A toy's servo turns a shaft through this spring, which must feel rigid in normal use up to 10 N mm, yet let a child twist the shaft 100 degrees further without passing more than 20 N mm back to the servo, and then return it. It sits on a 5.4 mm arbor in a space 3.9 mm long, and acts between two fingers, one of the gear and one of the shaft, that stand in line when at rest. Both are 2.2 mm wide; the inner one spans 3.65 to 4.55 mm from the axis and the outer one 4.85 to 5.75 mm. Below 4.1 mm the inner one narrows, to 1.5 mm at its inner edge, which leaves room for the bends of the spring's legs. It runs greased and indoors, and must work in both directions; we need 200,000 a year.

Rigid first and soft later means preload. A torsion spring with one leg on each side of both fingers does it in both directions: whichever finger moves, it carries one leg away from the other.

To rise only from 10 to under 20 N mm over 100 degrees, the rate must be about 0.09 N mm a degree. Wire of 0.5 mm in six coils of 6.3 mm mean diameter, as fitted, gives that: 206,000 x 0.5^4 / (64 x 6.3 x 6) = 5.3 N mm a radian. Winding it up 110 degrees on fitting sets the 10 N mm, and the full twist reaches 19. The stress is then about 1,650 MPa, which calls for music wire of a high-tensile grade, here DH.

Winding shrinks the coils. At full twist their bore is still about 5.5 mm, just clear of the arbor. At a pitch of 0.52 mm the coils take 3.6 mm of length. The legs end 5.9 mm from the axis, just past the outer finger.

CAD program (build123d, mm):

```python
"""Saver spring. Music wire (EN 10270-1 DH), wound round the x axis, with one leg on each side of both fingers.

Drawn as fitted, wound up by 110 degrees: the free spring has that much less turn, and a mean diameter of about 6.6 mm.
"""

import math
from build123d import *

FINGER_W = 2.2
SAVER_WIRE = 0.5
SAVER_D = 6.3
SAVER_COILS = 6
SAVER_PITCH = 0.52
SAVER_BEND = 1
SAVER_TIP = 5.9
SAVER_X = -2.2


def saver_wire():
    """The spring's legs cross over its coils, so that spreading them winds it up: a leg's length, the angle of its bend, and that of the coils."""
    reach = SAVER_D / 2 + SAVER_BEND
    past = math.asin(((FINGER_W + SAVER_WIRE) / 2 - SAVER_BEND) / reach)
    return SAVER_TIP - reach * math.cos(past), 90 + math.degrees(past), 360 * SAVER_COILS + 2 * math.degrees(past)


leg, bend, wrap = saver_wire()
start = Plane(origin=(SAVER_X, 0, 0), x_dir=(0, 0, 1), z_dir=(1, 0, 0)).rotated((90 - bend, 0, 0))
coils = start * Edge.make_helix(SAVER_PITCH, SAVER_PITCH * wrap / 360, SAVER_D / 2)
edges = [coils]
for at, onward in ((coils @ 0, -(coils % 0)), (coils @ 1, coils % 1)):
    plane = Plane(origin=at, x_dir=onward, z_dir=onward.cross(Vector(0, at.Y, at.Z)))
    with BuildLine(plane) as end:
        arc = JernArc((0, 0), (1, 0), SAVER_BEND, bend)
        PolarLine(arc @ 1, leg, bend)
    edges += end.line.edges()
path = Wire(edges)
with BuildPart() as spring:
    with BuildSketch(Plane(origin=path @ 0, z_dir=path % 0)):
        Circle(SAVER_WIRE / 2)
    sweep(path=path)

result = spring.part
```
